On each side of a survey boat an outrigger is bolted against the deck's leaning side, which is only 1.6 mm ASA. Design the block inside that takes the bolts and steadies the cross tube.

Measure from the boat's centre plane and from the tube's axis. The tube is 16 mm in diameter, runs straight across the boat and is bonded in. At its height the deck's inner face is 95.1 mm out; the face leans inward by 0.16 mm for every millimetre of height, and its flat ends nearly 11 mm above the axis. Two M4 studs lie parallel to the tube, 19 mm ahead of and behind it, and end 76.5 mm from the centre plane. Each takes a 9 mm sealing washer and a nut, 6.5 mm together. A fan's thrust puts about 54 N on one stud, besides its tightening. Damp inside; 40 a year.

The nuts need a face square to their studs, but the deck leans by about 9 degrees. The block is therefore a wedge. Its outer face follows the deck, less 0.1 mm for adhesive, and its inner face is upright, 84 mm from the centre plane. Washer and nut then end at 77.5 mm, with 1 mm of stud showing.

At the tube's height the block is 11 mm thick. It is 50 mm long, which spreads the pull over the thin skin and leaves 3.75 mm of material beyond each stud hole. The top stops 10.3 mm above the axis, while the deck's side is still flat.

The tube's hole is 16.3 mm, for 0.15 mm of epoxy all round, with a small lead-in at the inner face. The stud holes are 4.5 mm. Sintered PA12 gives the sloping face and all three holes in one step, where a machined block would need an angled set-up.

The part in build123d (millimetres):

```python
"""Backing block, port side; turned half round it serves to starboard. Bonded inside the deck; takes the outrigger's studs and the cross tube.
x runs forward from the tube's axis, y to port from the centre plane, z up from the keel: the tube's axis is at z = 127."""

from bisect import bisect
from build123d import *

SIDES = (-1, 1)  # starboard, port
UP = (0, 0, 1)
PORT = (0, 1, 0)
CLEAR = {2: 2.4, 2.5: 2.9, 3: 3.4, 4: 4.5}  # clearance holes
BOND = 0.1  # glue line
TUBE_BOND = 0.15  # epoxy between a tube and its printed socket or plug, which is eased to the tube if tight
SEAM_Z = 90
DECK_ROWS = [(-6, 92, 85, 138, 22), (130, 101, 93, 140, 22), (290, 101, 93, 140, 22), (335, 98, 89, 138, 24), (375, 95, 85, 132, 28), (460, 87, 77, 131, 30), (540, 73, 63, 131, 32), (600, 55, 46, 121, 32), (650, 33, 25, 116, 32), (692, 9, 5, 102, 32)]
ROOT_X, BEAM_Z = 195, 127
CROSS_TUBE = (16, 2, 216)  # diameter, wall, length
SADDLE_R = 25
SADDLE_SCREW_X = 19
BACKING_Y = 84


def facing(at, way=UP):
    return Location(Plane(at, z_dir=way))


def bosses(points, way, d, length, mode=Mode.ADD):
    with Locations(*[facing(p, way) for p in points]):
        Cylinder(d / 2, length, align=(Align.CENTER, Align.CENTER, Align.MIN), mode=mode)


def holes(points, way, d, depth):
    bosses(points, way, d, depth, Mode.SUBTRACT)


def lead_in(points, way, d, size=0.5):
    with Locations(*[facing(p, way) for p in points]):
        Cone(d / 2 + size, d / 2, size, align=(Align.CENTER, Align.CENTER, Align.MIN), mode=Mode.SUBTRACT)


def eased(rows, x):
    """The row at x, on curves that pass through the given rows and never overshoot them."""
    rates = [[(v - u) / (b[0] - a[0]) for u, v in zip(a, b)] for a, b in zip(rows, rows[1:])]
    slopes = [rates[0], *([2 * p * q / (p + q) if p * q > 0 else 0 for p, q in zip(a, b)] for a, b in zip(rates, rates[1:])), rates[-1]]
    k = min(max(bisect([r[0] for r in rows], x) - 1, 0), len(rows) - 2)
    h = rows[k + 1][0] - rows[k][0]
    t = (x - rows[k][0]) / h
    return [(1 + 2 * t) * (1 - t) ** 2 * a + t * (1 - t) ** 2 * h * p + t * t * (3 - 2 * t) * b + t * t * (t - 1) * h * q for a, b, p, q in zip(rows[k], rows[k + 1], slopes[k], slopes[k + 1])]


def deck_side(z):
    """Half breadth of the deck's inside at the cross tube."""
    _, foot, shoulder, top, _ = eased(DECK_ROWS, ROOT_X)
    return foot + (shoulder - foot) * (z - SEAM_Z) / (top - SEAM_Z)


low, high = BEAM_Z - 20, BEAM_Z + 10.3
with BuildPart() as backing:
    with BuildSketch(Plane.YZ):
        Polygon((BACKING_Y, high), (BACKING_Y, low + 8), (deck_side(low) - 3, low), (deck_side(low) - BOND, low), (deck_side(high) - BOND, high), align=None)
    extrude(amount=SADDLE_R, both=True)
    holes([(0, BACKING_Y, BEAM_Z)], PORT, CROSS_TUBE[0] + 2 * TUBE_BOND, 20)
    lead_in([(0, BACKING_Y, BEAM_Z)], PORT, CROSS_TUBE[0] + 2 * TUBE_BOND)
    holes([(s * SADDLE_SCREW_X, BACKING_Y, BEAM_Z) for s in SIDES], PORT, CLEAR[4], 20)

result = backing.part
```
